- Slide of a gripper's rear jaw, which moves in and out under a fixed runner block.
- Datum: centre of the jaw end; the piece runs toward −x, z up.
- A size 20 rail lies on top, with M5 screws at 60 mm pitch. Its runner block is 92 mm long.
- Stroke needed: 188 mm.
- The jaw bolts to the end at x = 0, and a small motor's bracket to the other end. Each has two M6 screws at y = ±11 mm, z = 0.
- Up to 300 N of stack weight acts 54 mm beyond the jaw end. Fully out, that is 250 mm from the block.
- The stack's table lies 47 mm below the datum.
- 12 a year; moved four times a minute, in oily air.

Length follows from the slide: 92 mm of block and 188 mm of stroke make 280 mm. At 290 mm it has 10 mm to spare.

The section is 40 × 25 mm. Fully out, 300 N × 250 mm bends it with 75 N·m. With a 5 mm rail thread taken out of the width, stress is about 21 MPa, and the end sinks FL³/3EI = 0.4 mm before the steel rail's help is counted. Steel would sink less but weigh nearly three times as much, on a piece that starts and stops all day.

Half the height is 12.5 mm, so the bar stays well above the table.

It is flat bar of 6061-T6, milled square, since rail and jaw take their alignment from its faces. Rail threads are 13 mm deep and end threads 14 mm.

CAD program (CadQuery, mm):

```python
"""Rear bar."""

import cadquery as cq

RAIL_PITCH = 60
BAR_W = 40
BAR_H = 25
REAR_BAR_L = 290
THREAD_PITCH = {3: 0.5, 4: 0.7, 5: 0.8, 6: 1, 8: 1.25, 10: 1.5, 12: 1.75, 16: 2}


def pilot(m, depth):
    """Diameter and depth of the drilling under a thread."""
    pitch = THREAD_PITCH[m]
    return round(m - pitch + 0.01, 1), depth + 3 * pitch


def tapped(body, plane, points, m, depth):
    """Cuts blind tapped holes that start in the plane and run against its normal."""
    return (
        body.copyWorkplane(cq.Workplane(plane))
        .pushPoints(points)
        .hole(*pilot(m, depth))
        .pushPoints(points)
        .hole(m, depth)
    )


def row(pitch, count, centre=0):
    return [centre + (k - (count - 1) / 2) * pitch for k in range(count)]


def rail_holes(length, centre=0):
    return row(RAIL_PITCH, int((length - 16) // RAIL_PITCH) + 1, centre)


BAR_SCREWS = [(-11, 0), (11, 0)]

length = REAR_BAR_L

# A slide bar runs from its clamp body at x = 0 toward -x.
bar = cq.Workplane("XY").box(length, BAR_W, BAR_H).translate((-length / 2, 0, 0))

rail = cq.Plane(origin=(0, 0, BAR_H / 2), xDir=(1, 0, 0), normal=(0, 0, 1))
body = cq.Plane(origin=(0, 0, 0), xDir=(0, 1, 0), normal=(1, 0, 0))
servo = cq.Plane(origin=(-length, 0, 0), xDir=(0, 1, 0), normal=(-1, 0, 0))

bar = tapped(bar, rail, [(x, 0) for x in rail_holes(length, -length / 2)], 5, 13)
bar = tapped(bar, body, BAR_SCREWS, 6, 14)
bar = tapped(bar, servo, BAR_SCREWS, 6, 14)

result = bar
```
